As a robot's elbow turns through 270°, its 5.5 mm cable has to wind up in an orderly way and then enter the hollow elbow shaft; this part guides it. It sits on the shaft's 28.5 mm seat and turns with it. Sideways it has the room from 10.5 to 22 mm, measured from the arm's middle plane, and the cable arrives at 17.5. A 10 mm radial hole in the shaft, at 16.5 mm, takes the cable in. A fixed spacer bar leaves 31 mm of radius free for drum and cable together. The cable pulls with only a few newtons. We need 40 a year.

The cable should bend as gently as the room allows. A 50 mm core puts its outside at 25 + 5.5 = 30.5 mm, just inside the 31 mm limit. At the cable's middle radius of 27.75 mm, 270° winds up 131 mm.

The groove is 6 mm wide and 3 mm deep, with cheeks 1.1 mm thick. It holds more than half of the cable's thickness, so a slack turn stays in. The whole drum is 8.2 mm wide and keeps 0.4 mm from the wall at 22.

Over some 50° ahead of the shaft's hole the core is cut away between the cheeks. There the cable leaves the rim, rolls over a nose of 10 mm radius and turns inward without a kink. Such an enclosed hollow is hard to mill but costs nothing extra when printed in nylon powder, and the load is slight. The 28.7 mm bore leaves 0.1 mm all round for sealant, which bonds it to the shaft.

The part in build123d (millimetres):

```python
"""Cable drum."""

import math
from build123d import *

CABLE_Y = 17.5
CABLE_DRUM_D = 50
PRINT_BOND = 0.2
Y = Vector(0, 1, 0)
CUT = Mode.SUBTRACT


def sin(angle):
    return math.sin(math.radians(angle))


def cos(angle):
    return math.cos(math.radians(angle))


def polar(radius, angle, centre=(0, 0)):
    return centre[0] + radius * cos(angle), centre[1] + radius * sin(angle)


def wrap_edges(circles):
    """Tangents and arcs anticlockwise round (x, y, radius); radius 0 is a corner, a negative one a hollow."""
    normals = []
    for (ax, ay, ar), (bx, by, br) in zip(circles, circles[1:] + circles[:1]):
        normals.append(math.degrees(math.atan2(by - ay, bx - ax) + math.asin((ar - br) / math.hypot(bx - ax, by - ay))) - 90)
    edges = []
    for k, (x, y, r) in enumerate(circles):
        start, stop, (bx, by, br) = normals[k - 1], normals[k], circles[(k + 1) % len(circles)]
        sweep = (stop - start) % 360 - 360 * (r < 0)
        if r:
            edges.append(Edge.make_three_point_arc(*(polar(r, start + sweep * f, (x, y)) for f in (0, 0.5, 1))))
        edges.append(Edge.make_line(polar(r, stop, (x, y)), polar(br, stop, (bx, by))))
    return edges


def wrap(*circles):
    return Face(Wire(wrap_edges(list(circles))))


def outline(*corners):
    """A polygon through (x, y) or (x, y, corner radius)."""
    if sum(a[0] * b[1] - a[1] * b[0] for a, b in zip(corners, corners[1:] + corners[:1])) < 0:
        corners = corners[::-1]
    circles = []
    for k, corner in enumerate(corners):
        here, radius = Vector(corner[:2]), corner[2] if len(corner) > 2 else 0
        back, ahead = ((Vector(corners[j % len(corners)][:2]) - here).normalized() for j in (k - 1, k + 1))
        centre = here + (back + ahead) * (radius / abs(back.cross(ahead).Z) if radius else 0)
        circles.append((centre.X, centre.Y, math.copysign(radius, ahead.cross(back).Z)))
    return wrap(*circles)


def disc(diameter, centre=(0, 0)):
    return Face(Wire(Edge.make_circle(diameter / 2, Plane((*centre, 0)))))


def side(sketch, y0, y1, mode=Mode.ADD):
    """Extrudes a sketch in (x, z) from y0 to y1."""
    extrude(Plane.XZ.offset(-min(y0, y1)) * sketch, abs(y1 - y0), dir=Y, mode=mode)


y0, y1, nose, angle = CABLE_Y - 3, CABLE_Y + 3, 10, 130
with BuildPart() as part:
    side(disc(CABLE_DRUM_D + 6), y0 - 1.1, y1 + 1.1)
    side(disc(CABLE_DRUM_D + 8) - disc(CABLE_DRUM_D) + outline((0, -5), (0, 0), polar(40, angle), (-40, 20), (-40, -5)), y0, y1, CUT)
    side(disc(2 * nose, polar(CABLE_DRUM_D / 2 - nose - 0.1, angle)), y0, y1)
    side(disc(28.5 + PRINT_BOND), y0 - 1.1, y1 + 1.1, CUT)

result = part.part
```
